A cap closes the rear of a robot's wrist joint, over its circuit board. Datum: the barrel's axis, with z = 0 at the joint's centre and z toward the cap.

- Barrel: 77 mm outside, register bore 71.4 mm down to z = 18.5. Its rim crosses the axis at z = 31 and slopes 14 degrees, highest at 0 degrees.
- A foam ring, 1.5 mm thick, lies on the rim and should be squeezed to 1 mm.
- Three hexagon spacers with M2.5 threads end at z = 76.5, on radius 31.5 mm at 60, 180 and 300 degrees. They take M2.5 x 6 socket head screws with a sealing patch under the head.
- Board and plugs: 56 mm across, up to z = 56.
- The cap should centre itself and come off for service.
- It carries no load beyond knocks and wiping hands, but sees massage oil daily.
- It is in full view; the customer wants coloured caps.
- 600 a year.

Six hundred coloured caps a year, with bosses and ribs inside, justify a simple injection mould. ABS would take knocks and be coloured right through. But massage oil can craze it where screws or moulding leave it under stress, and this cap meets oil daily. So the cap is moulded in a PC/PBT blend, which takes knocks and colour as well and stands oil better; the mould is cut for that blend's shrinkage.

The wall is 2 mm with 1.5 degrees of draft outside. The rim lies on a 14 degree plane at z = 32, so the foam closes to 1 mm just as three bosses land on the spacers at z = 76.5. Screw heads sit in recesses 2.5 mm deep with 2 mm of plastic beneath.

Four ribs, 0.7 mm thick at the tip, reach 4 mm below the rim and enter the register with 0.15 mm of play. They centre the cap before the screws go in, and their tapered toes lead them. They run on up the wall, so they also stiffen it. With 0.25 degrees of draft a side, on a polished core, they thicken on the way to 1.1 and 1.2 mm under the top, about 60% of the 2 mm wall at most. Ribs of 1.2 mm at the tip, with 0.55 degrees a side, would reach 2.0 and 2.3 mm there and leave sink marks in full view.

A 3 mm high bead, 0.7 mm proud, runs round the rim and stiffens it. It stands about 0.5 mm outside the barrel, so it adds next to nothing to the seat on the foam. The top is at z = 81 and has ten shallow grooves for looks.

The part in build123d (millimetres):

```python
"""Wrist cap, moulded in a PC/PBT blend that stands massage oil."""

import math
from collections import namedtuple
from types import SimpleNamespace
from build123d import *

GAP = 1
PITCH = {2.5: 0.45, 3: 0.5, 4: 0.7, 5: 0.8, 6: 1, 8: 1.25, 12: 1.75}
CLEAR = {2.5: 2.9, 3: 3.4, 4: 4.5, 5: 5.5, 6: 6.6, 8: 9}
Plug = namedtuple("Plug", "name poles pitch drill length width height amps")
PLUGS = {p.name: p for p in (Plug("Large plug", 2, 6, 2.2, 10, 12, 6, "30 A, 60 A peak"), Plug("Small plug", 2, 3, 1, 7, 6, 4.5, "10 A, 15 A peak"),
                             Plug("Large motor plug", 3, 5, 1.6, 9, 15, 8, "20 A"), Plug("Small motor plug", 3, 2.5, 1, 7, 8, 5, "6 A"),
                             Plug("Brake plug", 2, 2, 0.7, 6, 5, 4, "2 A"), Plug("Signal plug", 3, 1.25, 0.5, 5, 5.5, 3.2, "3 A"))}
LARGE = SimpleNamespace(
    name="Large", screw=4, fine=3, rated=130, peak=150,
    barrel=122, cast_bore=113, end=-62, branch=118, reach=66, rim=50, rim_slope=11,
    seat=-20, ring_top=-9, pilot=85, lug_r=49, lug_in=44, lug_top=32, lug_w=11, lug_angles=(45, 135, 225, 315),
    gear_d=110, spline_d=85, mesh_d=63.5, out=-64, race=(-56, -33), gear_back=-30, gear_recess=80, cam_back=-44,
    gear_circle=102, gear_angles=range(0, 360, 30), gear_screw=45, out_circle=77, out_count=16, out_screw=16, o_ring=(86, 2), flange_o_ring=(65, 1.5),
    spigot=90, spigot_end=-74, band_seat=114, lip=116, radial=5, radial_screw=12, radial_hole=5.5, radial_room=9, radial_grip=3, dowel_r=41.5, dowel_angle=22.5, mouth=76,
    plate=5, step=1.5, hub=46, seal=(25, 32, 4), nose_seal=(22, 28, 4), nose_tip=19.8, bearing=(25, 37, 7), tail=(17, 23, 4),
    stator=(76, 44, -22, 17), rotor_seat=30, rotor=(-16, 11), shaft_bore=19, flat=0.8, cam_press=0.026, case=84, case_in=20, case_back=30,
    brake=(71, 19), brake_circle=65, brake_screw=25, lead_r=33, lead_way=8, shaft_end=58, tube=(18, 14),
    hub_seat=29, disc_seat=16, code_disc=34.5, pole_ring=(37.5, 43), pole=1.5, board=86, board_hole=(18, 15), board_z=70, spacer_r=39, plug_in=14, plug_out=30,
    register=114.6, cap_wall=2.5, cap_recess=(8, 3), groove=(5.6, 2.2, 1.1), wire=2.6, signal_lane=3, motor_lead=2)
SMALL = SimpleNamespace(
    name="Small", screw=3, fine=2.5, rated=14, peak=30,
    barrel=77, cast_bore=70, end=-38, branch=75, reach=59, rim=32, rim_slope=14,
    seat=-11.5, ring_top=-3.5, pilot=55, lug_r=31.5, lug_in=28, lug_top=16.5, lug_w=8, lug_angles=(60, 180, 300),
    gear_d=70, spline_d=50, mesh_d=35.6, out=-40, race=(-34, -20), gear_back=-17.5, gear_recess=48, cam_back=-27,
    gear_circle=64, gear_angles=[22.5 + a for a in range(0, 360, 45)], gear_screw=30, out_circle=44, out_count=8, out_screw=12, o_ring=(52, 1.5), flange_o_ring=(37, 1),
    spigot=66, spigot_end=-51, band_seat=73, lip=72.8, radial=3, radial_screw=8, radial_hole=3.6, radial_room=6.5, radial_grip=1.5, dowel_r=29.5, dowel_angle=22.5, mouth=60,
    plate=3, step=1.5, hub=31, seal=(17, 23, 3), nose_seal=(15, 21, 3), nose_tip=12.9, bearing=(17, 26, 5), tail=(10, 15, 4),
    stator=(50, 30, -9, 9), rotor_seat=20, rotor=(-6, 6), shaft_bore=12, flat=0.5, cam_press=0.022, case=54, case_in=11, case_back=19,
    brake=(39, 13), brake_circle=33, brake_screw=20, lead_r=21, lead_way=5, shaft_end=38.5, tube=(11, 8),
    hub_seat=22, disc_seat=9.4, code_disc=29.5, pole_ring=(32, 37), pole=1.28, board=56, board_hole=(12, 9), board_z=49, spacer_r=23.5, plug_in=8, plug_out=18,
    register=71.4, cap_wall=2, cap_recess=(6, 2.5), groove=(4, 1.4, 0.5), wire=1.8, signal_lane=1.7, motor_lead=1.2)
READ_GAP = 1.3
CASE_PILOT, WASHER_T, SHIM_T = 2.5, 1, 0.5                 # the front bearing's wave washer as fitted; the rear bearing's shim, picked to leave its outer ring no end play
NOSE_LENGTH = 5
for m in (LARGE, SMALL):
    m.socket_end = m.end - GAP                             # end face of the link that takes the output
    m.radial_z = (m.socket_end + m.spigot_end) / 2
    m.out_angles = [(k + 0.5) * 360 / m.out_count for k in range(m.out_count)]
    m.plate_back = m.gear_back + m.plate
    m.front_bearing = m.plate_back + CASE_PILOT - m.bearing[2]
    m.rear_bearing = m.case_back - SHIM_T - m.bearing[2]
    m.seal_z = m.front_bearing - WASHER_T - 1 - m.seal[2]
    m.nose_z = m.out - NOSE_LENGTH                         # floor of the output flange's recess for the shaft's nose
    m.brake_seat = m.case_back + 2                         # the shaft's shoulder for the brake's hub
    m.shaft_tip = m.bearing[0] - 1                         # shaft ends, for the cam and the brake
    m.tail_z = m.shaft_end + 1
    m.hub_low = m.case_back + m.brake[1] + 0.5
    m.magnet_top = m.board_z - READ_GAP
    m.cup_z = m.tail_z + m.tail[2] - 2.5                   # the encoder hub's shoulder for the motor's ring
    m.power_plug, m.motor_plug = PLUGS[f"{m.name} plug"], PLUGS[f"{m.name} motor plug"]
TALL_CAP_TOP = 81
CAP_DRAFT = 1.5
CAP_BEAD = 3
GUIDE_ANGLES, GUIDE_DEPTH, GUIDE_T, GUIDE_PLAY = (30, 150, 210, 330), 4, 0.7, 0.15      # ribs in each cap that enter the housing's register
Drilling = namedtuple("Drilling", "at along d depth kind through sink countersink pitch", defaults=("plain", True, None, 0, 0))
DOWN = Vector(0, 0, -1)
ABOVE = (Align.CENTER, Align.CENTER, Align.MIN)


def sin(angle):
    return math.sin(math.radians(angle))


def cos(angle):
    return math.cos(math.radians(angle))


def on_circle(r, angle, z=0):
    return Vector(r * cos(angle), r * sin(angle), z)


def corners(profile):
    """A turned profile (diameter, z[, chamfer]) as points (radius, z)."""
    points, out = [Vector(p[0] / 2, p[1]) for p in profile], []
    for k, p in enumerate(points):
        sides = (points[k - 1], points[(k + 1) % len(points)])
        out += [p + (q - p).normalized() * profile[k][2] for q in sides] if len(profile[k]) > 2 else [p]
    return [(p.X, p.Y) for p in out]


def turned(profile):
    """The half section of a round piece, to be revolved about Z."""
    return Face(Wire.make_polygon([(r, 0, z) for r, z in corners(profile)]))


def core_size(hole):
    """Diameter and full depth of the drill that goes before the tap or reamer."""
    pitch = hole.pitch or PITCH.get(hole.d)
    if hole.kind == "tap":
        return round(hole.d - pitch, 2 if hole.d < 3.5 else 1), hole.depth + (0 if hole.through else 2 * pitch)
    if hole.kind == "ream":
        return hole.d - 0.2, hole.depth + (0 if hole.through else 0.6)
    return hole.d, hole.depth


def drill(holes):
    """Cuts the holes into the piece that is being built."""
    cutters = []
    for hole in holes:
        core, deep = core_size(hole)
        mouth = [(hole.d, 0.5)]
        if hole.sink:
            wide, low = hole.sink
            edge = [(hole.countersink, -low), (hole.d, (hole.d - hole.countersink) / 2 - low)] if hole.countersink else [(hole.d, -low)]
            mouth = [(wide, 0.5), (wide, -low), *edge]
        floor = [(0, -deep)] if hole.through else [(core, -hole.depth)] * (core < hole.d) + [(core, -deep)] * (deep > hole.depth) + [(0, -deep - 0.3 * core)]
        cutter = Solid.revolve(turned([(0, mouth[0][1]), *mouth, (hole.d, -hole.depth), *floor]), 360, Axis.Z)
        cutters.append(cutter.moved(mouth_of(hole)))
    if cutters:
        add(cutters, mode=Mode.SUBTRACT)


def mouth_of(hole, depth=0):
    """The hole's mouth, or a place so deep below it: z points out of the hole."""
    return Location(Plane(origin=Vector(hole.at) + Vector(hole.along) * depth, z_dir=-Vector(hole.along)))


def circle_of(diameter, angles, z, along, d, depth, **how):
    return [Drilling(on_circle(diameter / 2, a, z), along, d, depth, **how) for a in angles]


def rim_plane(m, lift=0):
    """The slanted seam between a housing and its cap."""
    return Plane(Pos(0, 0, m.rim + lift) * Rot(0, -m.rim_slope, 0))


def cap_radius(m, z):
    return m.barrel / 2 - (z - m.rim) * math.tan(math.radians(CAP_DRAFT)) - 0.2


def cap_floor(m, top):
    """Underside of the screw bosses."""
    return top - m.cap_recess[1] - 2


def cap_room(m, top):
    low, wall = m.rim - 20, m.cap_wall
    with BuildPart() as room:
        revolve(turned([(0, low), (2 * (cap_radius(m, low) - wall), low), (2 * (cap_radius(m, top - wall) - wall), top - wall), (0, top - wall)]), Axis.Z)
        fillet(room.edges().sort_by(Axis.Z)[-1], 1)
        with Locations((0, 0, cap_floor(m, top))):
            with PolarLocations(m.lug_r, len(m.lug_angles), m.lug_angles[0]):
                Cone(m.cap_recess[0] / 2 + 1.6, m.cap_recess[0] / 2 + 1.8, m.cap_recess[1] + 1, align=ABOVE, mode=Mode.SUBTRACT)
    return room.part


def cap_guide(m, top, angle):
    """A rib down the cap's wall; its tapered toe stands below the rim."""
    inner, toe, wall = m.register / 2 - 2, m.register / 2 - GUIDE_PLAY, m.barrel / 2 - m.cap_wall
    rim = m.rim + toe * cos(angle) * math.tan(math.radians(m.rim_slope))
    low, high = rim - GUIDE_DEPTH, top - m.cap_wall + 0.5
    place = Rot(0, 0, angle)

    def section(z, r0, r1):
        half = GUIDE_T / 2 + (z - low) * math.tan(math.radians(0.25))        # on a polished core; more draft would thicken the rib and sink the wall
        return Face(Wire.make_polygon([(r0, -half, z), (r1, -half, z), (r1, half, z), (r0, half, z)])).moved(place)

    def face_at(z):
        return inner - (z - low) * math.tan(math.radians(CAP_DRAFT))
    with BuildPart() as web:
        loft([section(z, face_at(z), wall + 1 - (z - m.rim) * math.tan(math.radians(CAP_DRAFT))) for z in (low, high)], ruled=True)
        split(bisect_by=rim_plane(m), keep=Keep.TOP)
    with BuildPart() as guide:
        loft([section(z, face_at(z), r) for z, r in ((low, toe - 0.8), (low + 1.2, toe - 0.06), (rim + 1, toe))], ruled=True)
        add(web.part)
    return guide.part


def cap_grooves(m, top, hand):
    """Middle and length of each groove: full ones each side of a plain field, short ones at one end of the field."""
    pitch, width, _ = m.groove
    field, out = cap_radius(m, top) - 5, []
    count = int((field - 2) / pitch)
    for k in range(-count, count + 1):
        x, half = k * pitch, math.sqrt(field ** 2 - (k * pitch) ** 2)
        y0 = -half if abs(k) > 2 else 0.55 * field + x
        if abs(k) > 2 or m is LARGE:
            out.append(((x, (y0 + half) / 2 * hand), half - y0))
    return out


def cap_holes(m, top):
    return circle_of(2 * m.lug_r, m.lug_angles, top, DOWN, CLEAR[m.fine], top - cap_floor(m, top), sink=m.cap_recess)


m = SMALL
top = TALL_CAP_TOP
hand = 1

low = m.rim - 20
with BuildPart() as bead:
    revolve(turned([(0, low), (2 * cap_radius(m, low) + 1.4, low), (2 * cap_radius(m, top) + 1.4, top), (0, top)]), Axis.Z)
    split(bisect_by=rim_plane(m, CAP_BEAD), keep=Keep.BOTTOM)
with BuildPart() as lid:
    revolve(turned([(0, low), (2 * cap_radius(m, low), low), (2 * cap_radius(m, top), top), (0, top)]), Axis.Z)
    fillet(lid.edges().sort_by(Axis.Z)[-1], m.cap_wall)
    add(bead.part)
    split(bisect_by=rim_plane(m), keep=Keep.TOP)
    add(cap_room(m, top), mode=Mode.SUBTRACT)
    add([cap_guide(m, top, angle) for angle in GUIDE_ANGLES])
    with BuildSketch(Plane.XY.offset(top)):
        for middle, length in cap_grooves(m, top, hand):
            with Locations(middle):
                SlotOverall(length, m.groove[1], rotation=90)
    extrude(amount=-m.groove[2], mode=Mode.SUBTRACT)
    drill(cap_holes(m, top))

result = lid.part
```
